- Joins a robot's load rail to its deck at one of four places.
- Datum: top of a foot plate, at its middle. The foot is 32 across the robot and 82 along it, held by M8 screws 28 either side of the middle, with 16 mm washers.
- Rail: steel tube, 23.8 outside and 1.6 wall, running along the robot. Its axis is 58 outboard of the datum and 47 above it.
- Crates are set down on the inboard side, so nothing may stand inboard of the foot.
- People pull on the rail: 300 N in any direction, taken by one post at worst.
- Scratches and damp; bare hands touch it.
- 400 a year.

The tube lies outboard of the foot, so the post is an upright with an arm, cut in one piece from 12.7 mm S235. A bent bar would still need its end shaped to the tube in a step of its own. Here the laser also cuts the hollow that cradles the tube for welding.

Upright and arm are both 21 mm wide. Pulling up on the rail bends the upright with 300 N x 58 mm = 17.4 N m, or 19 MPa. Pulling along the robot bends it the weak way with 300 x 47 mm, 25 MPa at the foot, and twists it by a similar stress. Both are small for this steel.

The plate stands across the robot, so it takes only 12.7 mm of the foot's length. That leaves over 13 mm to each washer and room for a key. Its inner edge stays within the foot, clear of the crates. The edges are tumbled smooth before welding and powder coating.

The model, in CadQuery:

```python
"""Rail post. It stands on its foot at the origin, and its arm is coped to the tube. Y points up, X outboard and Z along the robot."""

import cadquery as cq

FRAME_T = 4.76
POST_T = 12.7
DECK_Z = 420
RAIL_D = 23.812
RAIL_Z = 472
RAIL_X = 299
POST_X = 241
POST_W = 21

reach, middle, half = RAIL_X - POST_X, RAIL_Z - DECK_Z - FRAME_T, POST_W / 2

rail = cq.Workplane("XY").moveTo(reach, middle).circle(RAIL_D / 2).extrude(POST_T, both=True)

post = (
    cq.Workplane("XY")
    .polyline([
        (-half, 0),
        (half, 0),
        (half, middle - half),
        (reach - 7, middle - half),
        (reach - 7, middle + half),
        (-half, middle + half),
    ])
    .close()
    .extrude(POST_T / 2, both=True)
    .edges(cq.selectors.NearestToPointSelector((half, middle - half, 0)))
    .fillet(1.5)
    .edges(cq.selectors.NearestToPointSelector((-half, middle + half, 0)))
    .fillet(1.5)
    .cut(rail)
)

result = post
```
